Hold down a 14 kg battery in a driverless vehicle, so that the operator's fitters can swap it with one hand tool. The pack is 196 mm wide and 170 mm high and stands on a steel floor plate; pins already stop it lengthwise. From its middle line, the floor has M5 threads at ±114 mm, in pairs 18 mm apart, reached by a driver from straight above. Two sponge pads, 30 mm square and 10 mm thick, lie on top of the pack at ±78 mm and should be squeezed to 7 mm. Allow for the pack's own weight, 140 N, pulling upward over bumps, and 20 N sideways. Three hundred vehicles are built each year, with one pack apiece.

One strap over the pack holds it both down and sideways. It is S235 flat bar, 35 × 3 mm, bent four times to a hat: no cutting of outlines, only length, bends and holes.

Inside it is 199 mm wide, 1.5 mm clear of the pack on each side, so it drops over easily. The top's underside is 177 mm above the floor, which squeezes the pads to 7 mm and takes up the scatter in the pack's height.

With 140 N upward, each pad presses 70 N about 22 mm from a leg. That is 1.5 N m on 52 mm³, or 29 MPa.

The feet turn outward to ±124 mm, so all four screws face up and a straight driver reaches them. Their holes are 6.6 mm for M5 screws, as a bent bar isn't exact. Zinc plating protects it.

CAD program (build123d, mm):

```python
"""Battery strap. z = 0 is the ground that the vehicle runs on; the feet stand on the floor plate, at z = 32."""

import math
from build123d import *

SIDES = LEFT, RIGHT = (-1, 1)
CLEAR = {3: 3.4, 4: 4.5, 5: 5.5, 6: 6.6, 8: 9, 10: 11}  # clearance holes
PLATE = 10
GROUND = 22
FLOOR_Z = GROUND + PLATE  # top of the base plate
BATTERY = (260, 196, 170)
STRAP_X = -215
STRAP_W = 35
STRAP_T = 3
BATTERY_PAD = (30, 30, 7)
STRAP_TOP, STRAP_INNER, STRAP_FOOT = FLOOR_Z + BATTERY[2] + BATTERY_PAD[2], BATTERY[1] / 2 + 1.5, 124
STRAP_SCREWS = [(STRAP_X + x, s * 114) for s in SIDES for x in (-9, 9)]


def boss(d, length, starts, way=(0, 0, 1), mode=Mode.ADD):
    """Cylinders that run from each start along way."""
    with Locations(*[Plane(Vector(*start), z_dir=way) for start in starts]):
        Cylinder(d / 2, length, align=(Align.CENTER, Align.CENTER, Align.MIN), mode=mode)


def bore(d, length, starts, way=(0, 0, 1)):
    boss(d, length, starts, way, Mode.SUBTRACT)


def bent(plane, corners, thickness, radii):
    """The section of a bent sheet: one face runs through the corners, the other lies to their right; radii are inside the bends."""
    points = [Vector(*c) for c in corners]
    ways = [(b - a).normalized() for a, b in zip(points, points[1:])]
    faces = []
    for depth in (0, thickness):
        right = [Vector(w.Y, -w.X) * depth for w in ways]
        start = here = points[0] + right[0]
        edges = []
        for k, radius in enumerate(radii):
            a, b = ways[k], ways[k + 1]
            half = math.acos(a.dot(b)) / 2
            r = radius + (thickness - depth if a.cross(b).Z < 0 else depth)
            corner = points[k + 1] + (right[k] + right[k + 1]) / (1 + a.dot(b))
            into, crown, out = corner - a * r * math.tan(half), corner + (b - a).normalized() * r * (1 / math.cos(half) - 1), corner + b * r * math.tan(half)
            edges += [Edge.make_line(here, into), Edge.make_three_point_arc(into, crown, out)]
            here = out
        faces.append((start, points[-1] + right[-1], [*edges, Edge.make_line(here, points[-1] + right[-1])]))
    (a0, a1, first), (b0, b1, second) = faces
    return plane * Face(Wire([*first, Edge.make_line(a1, b1), *second, Edge.make_line(b0, a0)]))


inner, top, foot = STRAP_INNER, STRAP_TOP, STRAP_FOOT
with BuildPart() as strap:
    hat = [(foot, FLOOR_Z), (inner, FLOOR_Z), (inner, top), (-inner, top), (-inner, FLOOR_Z), (-foot, FLOOR_Z)]
    extrude(bent(Plane.YZ, hat, STRAP_T, [STRAP_T] * 4), STRAP_W / 2, both=True)
    bore(CLEAR[6], STRAP_T, [(x - STRAP_X, y, FLOOR_Z) for x, y in STRAP_SCREWS])

result = strap.part
```
